Inside the hollow plastic top and bottom rails of a heavy glass door, this block gives the hinge a solid seat. From the pivot axis, the rail's channel reaches 15.2 mm forward, 19 mm back and 16 mm towards the hinge edge, runs on freely towards the handle, and is 14.7 mm high above a 2 mm wall on which the block lies. A plastic bush with a 12 mm barrel is pressed in on the axis and enters the block by 5.2 mm; in the bottom rail an M8 stop screw also enters, 23.6 mm towards the handle and 11 mm back from the axis, and takes 2.1 kN sideways when 100 N on the handle, 551 mm out, forces the open door. The same piece should serve both rails, so 4,000 are needed a year.

The stop screw's 2.1 kN would tear a plastic wall, so the block is S235 steel, zinc plated. It is 8 mm thick, which gives the M8 thread a full diameter of engagement and still fits under the 14.7 mm roof.

At 33.6 mm wide it has 0.3 mm of play at each side of the channel, so the rail's walls also keep it from turning. It is 150 mm long, because the 55 N m from the handle must pass into a soft rail: two M5 screws stand 75 and 115 mm from the pivot, and at 115 mm the torque amounts to about 480 N.

The blank is cut from plate with 3 mm corners. The bush's 12 mm hole is reamed, since a press fit needs a true bore. All holes go right through, so one piece fits both rails; in the top one the M8 thread stays empty.

The model, in CadQuery:

```python
"""Door block."""

import math

import cadquery as cq

STOP_R = 26
STOP_AT = 155
BUSH_D = 12
BLOCK, BLOCK_AT, BLOCK_HOLES = (150, 33.6, 8), (-63, 1.9), (-75, -115)  # steel in the rails, about the pivot
STOP_HOLE = (
    STOP_R * math.cos(math.radians(STOP_AT)),
    STOP_R * math.sin(math.radians(STOP_AT)),
)

steel = (
    cq.Workplane("XY")
    .center(*BLOCK_AT)
    .rect(*BLOCK[:2])
    .extrude(BLOCK[2])
    .edges("|Z")
    .fillet(3)
    .faces(">Z")
    .workplane(origin=(0, 0, 0))
    .hole(BUSH_D)
    .pushPoints([STOP_HOLE])
    .hole(8)
    .pushPoints([(x, 0) for x in BLOCK_HOLES])
    .hole(5)
)

result = steel
```
